The cam gives an indoor 100 A fused switch its snap: a spring throws it 90° from OFF to ON and back, and it throws the contacts. It turns on an 11.85 mm journal. Radii start there; angles, taken at OFF, run from straight forward towards up, as does closing.

- Spring rod's pin, 5.85 mm: 42 mm, −126°; up to 516 N, at dead centre, 54° on.
- Driving pin, 5.85 mm: 22 mm, −162°; pushes after 36° of free travel.
- Contacts' crossbar, 14 mm square: 33 mm, 43°; moved only over the cam's last 39°, either way.
- Stop sleeve, 10 mm: 35 mm, 183°; blow estimated at 9.5 kN.
- Door catch: face 43.5 mm forward, 13 mm below to 1 above; trapped from 10° on, against 107 N.
- Interlock tooth: blocks closing at 87°, 36 to 40 mm out.

Neighbours leave 3.5 mm axially. 6,000 a year.

All six jobs lie in one plane, so the cam is one plate: 3 mm 51CrV4, pierced and blanked soft, then hardened and tempered to a yield of at least 1,200 MPa. Its coating is zinc flake, as electroplating could embrittle it. It leaves 0.25 mm to each neighbour, so it is tempered clamped flat, to within 0.2 mm.

The driving pin runs in a curved window with 36° of travel. Closing, that takes the cam from dead centre at 54° to 90° even if the hand stops; opening, its last 18° carry the handle along.

The fork's walls let the crossbar wait for 51°, then meet its flat side.

The rim's notch has rounded ends that seat on the stop sleeve. One end's edge also meets the interlock tooth. The blow loads the shaft hole to 9,500 / (3 x 11.85) = 267 MPa, which even S355 would bear. The horn between notch and fork sets the steel: closing, its 14.6 mm wide root sees 9,500 x 8.6 / 107 = 764 MPa in bending plus 149 MPa in tension, 913 MPa in all. S355 would yield at 355 MPa, and the neighbours leave no room for a thicker plate; the hardened steel's yield is 1,200 / 913 = 1.3 times the stress.

The hook passes 0.3 mm in front of the catch's corner. Its last 25° open outward, to draw in a door that stands slightly proud. With the catch near the tip, the 10.3 mm wide root sees 107 x 37 / 53 = 75 MPa.

The part in FreeCAD (millimetres):

```python
"""Cam. The fork throws the crossbar, the crank works the main spring, and the hook draws the door in and traps it."""

import FreeCAD as App
import Part
from FreeCAD import Vector
from math import cos, degrees, hypot, radians, sin, sqrt

BLADE_SWING = 39
CROSSBAR = 14
CROSSBAR_R = 33
CROSSBAR_A = 43
HANDLE_A = -42
PLATE_T = 3  # 51CrV4, hardened and tempered after blanking to a yield of at least 1,200 MPa; zinc flake, not electroplated
FRAME_T = 2
SHAFT_END = 12
PIN = 6
PLAY = 0.15
CAM_SWING = 90
CAM_R = 40
CRANK_R = 42
CRANK_A = -126
KICKER_R, KICKER_A, FREE_TRAVEL = 22, HANDLE_A - 120, 36  # the cam can run so far ahead of the handle
STOP_R, STOP_A, STOP_SLEEVE, STOP_PLAY = 35, 183, 10, 0.3
CATCH_U, CATCH_V, CATCH_W = 42.5, -6, 14
HOOK_R, HOOK_ROOT, HOOK_TIP, HOOK_RAMP, HOOK_PLAY = 56, -108, -24, 25, 0.3  # it holds the door's catch until the cam is 10 degrees from OFF


def polar(r, angle):
    return Vector(r * cos(radians(angle)), r * sin(radians(angle)), 0)


CRANK = polar(CRANK_R, CRANK_A)


def turned(u, v, angle):
    """The point (u, v) turned about the shaft."""
    return polar(u, angle) + polar(v, angle + 90)


def rim(v, angle):
    """Where a line at the distance v from the ray at this angle leaves the cam's disc."""
    return turned(sqrt(CAM_R**2 - v**2), v, angle)


def arc(a, b, centre=Vector(0, 0, 0)):
    """The shorter arc from a to b."""
    middle = (a - centre) + (b - centre)
    middle.normalize()
    return Part.Arc(a, centre + middle * (a - centre).Length, b).toShape()


def window(r, start, swing):
    """Curved slot in which a pin swings through the angle from end to end."""
    end = degrees(PLAY / 2 / r)
    a, b = start + end, start + swing - end
    inner, outer = r - PIN / 2, r + PIN / 2
    wire = Part.Wire([
        arc(polar(outer, a), polar(outer, b)),
        Part.Arc(polar(outer, b), turned(r, PIN / 2, b), polar(inner, b)).toShape(),
        arc(polar(inner, b), polar(inner, a)),
        Part.Arc(polar(inner, a), turned(r, -PIN / 2, a), polar(outer, a)).toShape(),
    ])
    return Part.Face(wire).extrude(Vector(0, 0, PLATE_T))


first = CROSSBAR_A - (CAM_SWING - BLADE_SWING)
floor = CROSSBAR_R - CROSSBAR / 2 - 2
side = CROSSBAR / 2 + 2 * PLAY
fork = [rim(-side, first), turned(floor, -side, first), turned(floor, side, CROSSBAR_A), rim(side, CROSSBAR_A)]
grip = hypot(CATCH_U + FRAME_T / 2, CATCH_V - CATCH_W / 2) + HOOK_PLAY
notch, play = STOP_SLEEVE + 2 * STOP_PLAY, degrees(STOP_PLAY / STOP_R)
seats = (STOP_A - CAM_SWING + play, STOP_A - play)
rounding = 1.5

# hook
back = [polar(CAM_R, CRANK_A - 9), polar(HOOK_R, CRANK_A - 9)]
tip = [polar(HOOK_R, HOOK_TIP), polar(grip / cos(radians(HOOK_RAMP)), HOOK_TIP)]
ramp_foot = polar(grip, HOOK_TIP - HOOK_RAMP)

# round root of the hook's throat, blended into the rim of the disc
root_r = 3.5
root_u = grip - root_r
root = polar(root_u, HOOK_ROOT)
blend_u = ((CAM_R + rounding)**2 + root_u**2 - (root_r - rounding)**2) / (2 * root_u)
blend = turned(blend_u, -sqrt((CAM_R + rounding)**2 - blend_u**2), HOOK_ROOT)
throat = [
    polar(grip, HOOK_ROOT),
    root + (blend - root) * (root_r / (root_r - rounding)),
    blend * (CAM_R / (CAM_R + rounding)),
]

# stop
stop = [
    rim(-notch / 2, seats[0]),
    turned(STOP_R, -notch / 2, seats[0]),
    polar(STOP_R - notch / 2, seats[0]),
    polar(STOP_R - notch / 2, seats[1]),
    turned(STOP_R, notch / 2, seats[1]),
    rim(notch / 2, seats[1]),
]

outline = Part.Wire([
    Part.makeLine(back[0], back[1]),
    arc(back[1], tip[0]),
    Part.makeLine(tip[0], tip[1]),
    Part.makeLine(tip[1], ramp_foot),
    arc(ramp_foot, throat[0]),
    arc(throat[0], throat[1], root),
    arc(throat[1], throat[2], blend),
    arc(throat[2], fork[0]),
    Part.makeLine(fork[0], fork[1]),
    Part.makeLine(fork[1], fork[2]),
    Part.makeLine(fork[2], fork[3]),
    arc(fork[3], stop[0]),
    Part.makeLine(stop[0], stop[1]),
    arc(stop[1], stop[2], polar(STOP_R, seats[0])),  # its ends land on the stop sleeve
    arc(stop[2], stop[3]),
    arc(stop[3], stop[4], polar(STOP_R, seats[1])),
    Part.makeLine(stop[4], stop[5]),
    arc(stop[5], back[0]),
])
cam = Part.Face(outline).extrude(Vector(0, 0, PLATE_T))

corners = [p + Vector(0, 0, PLATE_T / 2) for p in back + tip + fork + [stop[0], stop[-1]]]
cam = cam.makeFillet(rounding, [e for e in cam.Edges if any((e.CenterOfMass - p).Length < 1e-3 for p in corners)])

cam = cam.cut(Part.makeCylinder(SHAFT_END / 2, PLATE_T))
cam = cam.cut(Part.makeCylinder(PIN / 2, PLATE_T, CRANK))
cam = cam.cut(window(KICKER_R, KICKER_A, FREE_TRAVEL))

result = cam
Part.show(result)
```
